The first gear of a tiny servo sits on its motor's shaft. Heights are from the motor's front face.
- Shaft: steel, 1.0 mm diameter, plain, ending at 2.4 mm. A 3.4 mm nose round it ends at 0.7.
- Mating wheel: brass, 27 teeth, module 0.3, 20° pressure angle, profile shift -0.6, teeth thinned by 0.12 mm, between 0.9 and 1.5 mm high.
- Centre distance 5.07 mm, reduction close to 3.9:1.
- Stall torque 1.8 mN m; up to 15,000 rpm, both directions, greased.
- The finest gear cutter in the shop is module 0.3.
- 20,000 a year.

A 27-tooth wheel and 3.9:1 call for seven teeth. That few would be undercut, so the profile is shifted outward by 0.6; the limit is about 1 - 7/17 = 0.59. The teeth are 0.05 mm thicker than standard, which the wheel's thinning allows, and the tips end at 3.02 mm diameter.

The load is under 2 N, so free-cutting brass is enough. It is turned from bar and hobbed right through.

Only 0.6 mm of face meshes, but the pinion is 1.5 mm long for the sake of its press fit. It sits flush with the shaft's end and clears the motor's nose by 0.2 mm. The bore is 0.985 mm. Even at a modest 50 MPa of grip it holds 0.1 x 50 x π x 1.3 x 0.5 = 10 mN m, over five times the stall torque.

CAD program (build123d, mm):

```python
"""Motor pinion, from its lower end, which sits 0.9 above the motor's front face."""

from collections import namedtuple
from math import acos, cos, pi, radians, sin, tan
from build123d import *

pilot_depth = 0.15
Gear = namedtuple("Gear", "teeth shift face thinning topping", defaults=[0])
module = 0.3
pressure_angle = 20
motor_pinion = Gear(7, 0.6, 1.5, -0.05, 0.02)
second_wheel = Gear(30, -0.55, 0.8, 0.13)
tooth_chamfer, seat_chamfer, bore_chamfer = 0.3, 0.15, 0.1
motor_shaft_d = 1.0
motor_pinion_grip = 0.015
motor_pinion_bore_d = motor_shaft_d - motor_pinion_grip


def polar(r, angle):
    return r * cos(angle), r * sin(angle)


def turned(profile):
    """The solid that a profile of (diameter, height) sweeps about Z."""
    with BuildPart() as blank:
        with BuildSketch(Plane.XZ):
            with BuildLine():
                Polyline(*[(d / 2, z) for d, z in profile], close=True)
            make_face()
        revolve()
    return blank.part


def pitch_d(gear):
    return module * gear.teeth


def tip_d(gear):
    """A pinion's tips are topped, so that they keep a land."""
    return module * (gear.teeth + 2 + 2 * gear.shift) - 2 * gear.topping


def root_d(gear):
    return module * (gear.teeth - 2.5 + 2 * gear.shift)


def seat_d(pinion):
    """A pinion's teeth are turned down to this where its wheel sits."""
    return pitch_d(pinion) + module


def seat_length(wheel):
    """The length of a pinion's seat for a wheel that is pressed onto it; the motor pinion carries none."""
    return wheel.face - pilot_depth if wheel is second_wheel else wheel.face


def flank_points(gear, outside_d, thicker=0.0):
    """One flank of the tooth on +X as (radius, half angle), from its root to its tip."""
    alpha = radians(pressure_angle)
    base_r, root_r = pitch_d(gear) / 2 * cos(alpha), root_d(gear) / 2
    thickness = module * (pi / 2 + 2 * gear.shift * tan(alpha)) - gear.thinning + thicker
    start_r = max(base_r, root_r)

    def half_angle(r):
        roll = acos(min(base_r / r, 1))
        return thickness / pitch_d(gear) + (tan(alpha) - alpha) - (tan(roll) - roll)

    below_base = [root_r] if root_r < base_r else []
    return [(r, half_angle(r)) for r in below_base + [start_r, (start_r + outside_d / 2) / 2, outside_d / 2]]


def gear_outline(gear):
    flank, step = flank_points(gear, tip_d(gear)), 2 * pi / gear.teeth
    root_r, root_angle = flank[0]
    with BuildSketch() as outline:
        with BuildLine():
            for k in range(gear.teeth):
                rising, falling = ([polar(r, k * step + side * angle) for r, angle in flank] for side in (-1, 1))
                for points in (rising, falling):
                    if len(points) > 3:
                        Line(*points[:2])
                    ThreePointArc(*points[-3:])
                ThreePointArc(rising[-1], polar(tip_d(gear) / 2, k * step), falling[-1])
                ThreePointArc(falling[0], polar(root_r, (k + 0.5) * step), polar(root_r, (k + 1) * step - root_angle))
        make_face()
    return outline.sketch


def pinion_profile(pinion, wheel=None):
    """The outside of a pinion's blank as (diameter, height), with the seat and the shoulder for its wheel."""
    top = [(tip_d(pinion), pinion.face - tooth_chamfer), (tip_d(pinion) - 2 * tooth_chamfer, pinion.face)]
    if wheel is None:
        return [(tip_d(pinion), 0), *top]
    shoulder = seat_length(wheel)
    seat = [(seat_d(pinion) - 2 * seat_chamfer, 0), (seat_d(pinion), seat_chamfer), (seat_d(pinion), shoulder), (tip_d(pinion), shoulder)]
    return seat + [(d, z + shoulder) for d, z in top]


pinion = motor_pinion
wheel = None
bore_d = motor_pinion_bore_d

profile = pinion_profile(pinion, wheel)
length, mouth = profile[-1][1], bore_d + 2 * bore_chamfer
with BuildPart() as gear:
    extrude(gear_outline(pinion), length)
    add(turned([(mouth, 0), *profile, (mouth, length), (bore_d, length - bore_chamfer), (bore_d, bore_chamfer)]), mode=Mode.INTERSECT)

result = gear.part
```
